Inside a hexacopter's body, one straight member per arm carries the rotor's lift to the centre frame. Measure from its inner end, outward.

A root block with a 35.1 mm bore grips it in two walls, from 0 to 8 mm and from 29 to 37 mm; a 2 mm dog point enters from above at 5 mm. At the outer end a socket with a 35.3 mm bore covers 215 to 236.5 mm, where it stops the member. Four M2.5 screws come through the socket at 233 mm, at 30°, 150°, 210° and 330° (90° is up).

Two 3.5 mm supply leads and a 2.5 mm signal lead run along inside. On one arm, aerial leads also enter at 186 mm from above and below, through seals made for 9.5 mm holes.

The rotor lifts with up to 69 N, 679 mm from the datum. Damp air. All six should be interchangeable: 720 a year.

The bores fix the outside at 35 mm and the leads want it hollow, so this is a tube sawn to 236.5 mm and drilled in a jig. What is left to choose is the alloy and the wall.

Bending is greatest at the block's face: 69 N × 642 mm = 44 N m. With a 0.8 mm wall the section modulus is 718 mm³, so the stress is 62 MPa. The 9.5 mm holes lie top and bottom, where bending pulls hardest. There 34 N m on the reduced section gives about 70 MPa, and perhaps three times that at the edge of a hole. 7075-T6, at about 500 MPa, leaves ample margin, and the tube weighs about 57 g.

Every spar gets the aerial holes, although one arm uses them, so that a single spare fits anywhere. The dog point gets a 2.1 mm hole and the socket's screws 2.6 mm. Anodising guards against damp.

The model, in CadQuery:

```python
"""Arm spar."""

import math

import cadquery as cq

SOCKET_PIN_AT, SOCKET_PIN_ANGLES, SOCKET_PIN = 329, (30, 150, 210, 330), 2.5
SOCKET_AT = 349
SOCKET_SEAT = -13.5
CONTACT_WALL = 3
TUBE_D = 35
MAST_AT = 282
BUNG_HOLE = 9.5
SPAR_WALL, SPAR_FROM, SPAR_PIN_AT = 0.8, 96, 101
SPAR_TO = SOCKET_AT + SOCKET_SEAT - CONTACT_WALL
DOG_D = 2
PIN_PLAY = 0.1


def radial(angle, z=0):
    """A plane on the Z axis, with its normal pointing out at the angle."""
    a = math.radians(angle)
    return cq.Plane(origin=(0, 0, z), xDir=(0, 0, 1), normal=(math.cos(a), math.sin(a), 0))


SPAR_HOLES = ((DOG_D + PIN_PLAY, radial(90, SPAR_PIN_AT - SPAR_FROM)),  # for the root block's set screw
              *((SOCKET_PIN + PIN_PLAY, radial(a, SOCKET_PIN_AT - SPAR_FROM)) for a in SOCKET_PIN_ANGLES),  # for the socket's screws
              *((BUNG_HOLE, radial(a, MAST_AT - SPAR_FROM)) for a in (90, 270)))  # ways for aerial leads

spar = (
    cq.Workplane("XY")
    .circle(TUBE_D / 2)
    .circle(TUBE_D / 2 - SPAR_WALL)
    .extrude(SPAR_TO - SPAR_FROM)
)
for d, place in SPAR_HOLES:
    spar = spar.cut(cq.Workplane(place).circle(d / 2).extrude(TUBE_D))

result = spar
```
